Each chair has two small massage motors buried in the foam of its back. This part holds one motor and keeps foam off its body and terminals.

Everything is measured from the motor's front face. The body is 24.4 mm in diameter and reaches 12.3 mm back, with terminals 2.5 mm further; their wires leave rearward. In front are a 6 mm boss, 1.2 mm high, and a 2 mm shaft. Two M2 threads lie 17 mm apart across the shaft. An off-centre weight sweeps an 11 mm radius between 4 and 8 mm in front, shaking the assembly with about 5 N.

A separate cap covers the weight. It slips 3 mm over your part's front end with a 29.06 mm bore that widens by 1° a side towards its mouth, and it rests on your front face. The cap is ABS and is glued to your part. The yearly need is 40,000.

The shape follows from a motor that is fixed at its front and wired at its back: a cup with its floor against the motor's face and its mouth to the rear. It is injection moulded in ABS, which glues well to a cap.

The floor is 1.6 mm thick. A 6.1 mm centre hole locates the motor's boss, which stays below the floor's outer surface. Two 2.2 mm holes take M2 screws; with heads 1.6 mm high they clear the weight by 0.8 mm.

The wall is also 1.6 mm. Inside, it starts at 25.8 mm in diameter, leaving 0.7 mm a side round the motor. It runs 17 mm back, 2.2 mm past the terminals, so the foam can't press on them.

Outside, the front end is 29.0 mm across for the cap's bore. Both faces of the wall open by 1° a side towards the mouth, which lets the part leave its mould and matches the cap.

The part in CadQuery (millimetres):

```python
"""Motor cup."""

from math import radians, tan
import cadquery as cq

MOTOR_SCREWS = 17
CASE_D = 29
CASE_WALL = 1.6
CASE_DEEP = 17
CASE_DRAFT = tan(radians(1))

r, lean = CASE_D / 2, (CASE_DEEP + CASE_WALL) * CASE_DRAFT

cup = (
    cq.Workplane("XZ")
    .polyline([
        (3.05, 0),
        (r - CASE_WALL, 0),
        (r - CASE_WALL + lean, -CASE_DEEP),
        (r + lean, -CASE_DEEP),
        (r, CASE_WALL),
        (3.05, CASE_WALL),
    ])
    .close()
    .revolve(360, (0, 0, 0), (0, 1, 0))
)

# The inner and outer corners between the floor and the wall
cup = cup.edges(
    cq.selectors.RadiusNthSelector(1) + cq.selectors.RadiusNthSelector(3)
).fillet(0.5)

screws = (
    cq.Workplane("XY")
    .rarray(MOTOR_SCREWS, 1, 2, 1)
    .circle(1.1)
    .extrude(CASE_WALL)
)

result = cup.cut(screws)
```
